This is the push-button for recording on a table-top cassette recorder. Pressing it must also take the neighbouring Play key down. All sizes are from the top centre of the steel blade that it sits on.

- Blade: 8 wide, 1.2 thick, upright, moving 6.8 mm down. The key is pushed on from above without tools.
- Cabinet top behind the key: 3 below the datum, its underside 5.2 below. The opening ends 6.65 to the right and 8.6 in front and behind.
- Play key: its side is 6.55 to the left. Its ledge runs from 7.5 to 4.4 left, 6 to front and back, top 10 below.
- Finger force: about 17 N, of which the ledge takes 10.4 N.
- Fully pressed, the middle of the key must not sink below the cabinet top behind it.
- It must not come out of the cabinet if pulled.
- Indoor use, bare fingers; 200,000 a year.

The key is moulded in ABS, which is tough enough to grip a steel blade by its own spring. It is 11.9 mm wide and 16 deep, which leaves about 0.6 mm to its surroundings. The top stands 4 mm above the blade, so after 6.8 mm its middle is still 0.2 mm proud of the cabinet behind it.

The underside ends 9.8 mm below the blade's top, 0.2 mm above Play's ledge. The left wall, 1.45 mm thick, comes down directly on that ledge and takes the 10.4 N in compression.

Two hollows from below leave a 3.8 mm web across the middle for the blade. Its slot starts 8.35 × 1.55 mm as a lead-in, then closes to 7.92 × 1.2 mm for the last 3 mm, a light press fit.

A flange at the back foot sticks out 1.5 mm. The cabinet's edge is 0.6 mm away, so 0.9 mm catches under it if someone pulls.

The part in FreeCAD (millimetres):

```python
"""Record key. The top centre of the blade lies at x = 0, y = 0, z = 146; x points right, y to the back and z up."""

import math

import FreeCAD as App
import Part
from FreeCAD import Vector

TAPE_KEYS = {"Pause": (-57.75, 16), "Stop": (-41.25, 16), "Forward": (-24.75, 16), "Rewind": (-8.25, 16), "Play": (10, 19.5), "Record": (26.25, 12)}
KEY_TOP = 150
KEY_DEPTH = 16
RECORD_BOTTOM = 136.2
KEY_FLANGE = 1.5
DECK_Z = 46
STEEL = 1.2
TANG_V = 100


def rectangle(length, depth, radius, z):
    """Centred rectangular wire at height z, with rounded corners if radius > 0."""
    x, y = length / 2, depth / 2
    if radius <= 0:
        return Part.makePolygon([
            Vector(-x, -y, z), Vector(x, -y, z), Vector(x, y, z), Vector(-x, y, z), Vector(-x, -y, z)
        ])
    cx, cy = x - radius, y - radius
    up = Vector(0, 0, 1)
    return Part.Wire([
        Part.makeLine(Vector(-cx, -y, z), Vector(cx, -y, z)),
        Part.makeCircle(radius, Vector(cx, -cy, z), up, 270, 360),
        Part.makeLine(Vector(x, -cy, z), Vector(x, cy, z)),
        Part.makeCircle(radius, Vector(cx, cy, z), up, 0, 90),
        Part.makeLine(Vector(cx, y, z), Vector(-cx, y, z)),
        Part.makeCircle(radius, Vector(-cx, cy, z), up, 90, 180),
        Part.makeLine(Vector(-x, cy, z), Vector(-x, -cy, z)),
        Part.makeCircle(radius, Vector(-cx, -cy, z), up, 180, 270),
    ])


def tapered_block(length, depth, radius, z, height, taper=1):
    """Centred block that narrows upwards by taper degrees on every side."""
    inset = height * math.tan(math.radians(taper))
    lower = rectangle(length, depth, radius, z)
    upper = rectangle(length - 2 * inset, depth - 2 * inset, max(radius - inset, 0), z + height)
    return Part.makeLoft([lower, upper], True, True)


width = TAPE_KEYS["Record"][1]
crown = 0
bottom = RECORD_BOTTOM

tang = DECK_Z + TANG_V
left = Vector(-width / 2, 10, KEY_TOP - 0.2)
right = Vector(width / 2, 10, KEY_TOP - 0.2)
arc = Part.Arc(left, Vector(0, 10, KEY_TOP + crown), right).toShape()
sides = Part.makePolygon([right, Vector(width / 2, 10, 130), Vector(-width / 2, 10, 130), left])
outline = Part.Face(Part.Wire([arc] + sides.Edges)).extrude(Vector(0, -20, 0))

key = tapered_block(width - 0.1, KEY_DEPTH, 1.5, bottom, KEY_TOP + 2 - bottom).common(outline)
top = max(key.Faces, key=lambda face: face.CenterOfMass.z)
key = key.makeFillet(1, top.Edges)

flange = Part.makeBox(
    width - 4, 2 * KEY_FLANGE, 1.5,
    Vector(-(width - 4) / 2, KEY_DEPTH / 2 - KEY_FLANGE, bottom),
)
key = key.fuse(flange)

pocket_depth = KEY_DEPTH / 2 - 1.5 - 1.9
pocket_y = 1.9 + pocket_depth / 2
pocket = tapered_block(width - 3, pocket_depth, 0.5, bottom, KEY_TOP - 1.8 - bottom)
for y in (-pocket_y, pocket_y):
    key = key.cut(pocket.translated(Vector(0, y, 0)))

slot_entry = tapered_block(8.35, STEEL + 0.35, 0, bottom, tang - 3 - bottom)
slot = Part.makeBox(7.92, STEEL, 3, Vector(-7.92 / 2, -STEEL / 2, tang - 3))

result = key.cut(slot_entry).cut(slot).removeSplitter()
Part.show(result)
```
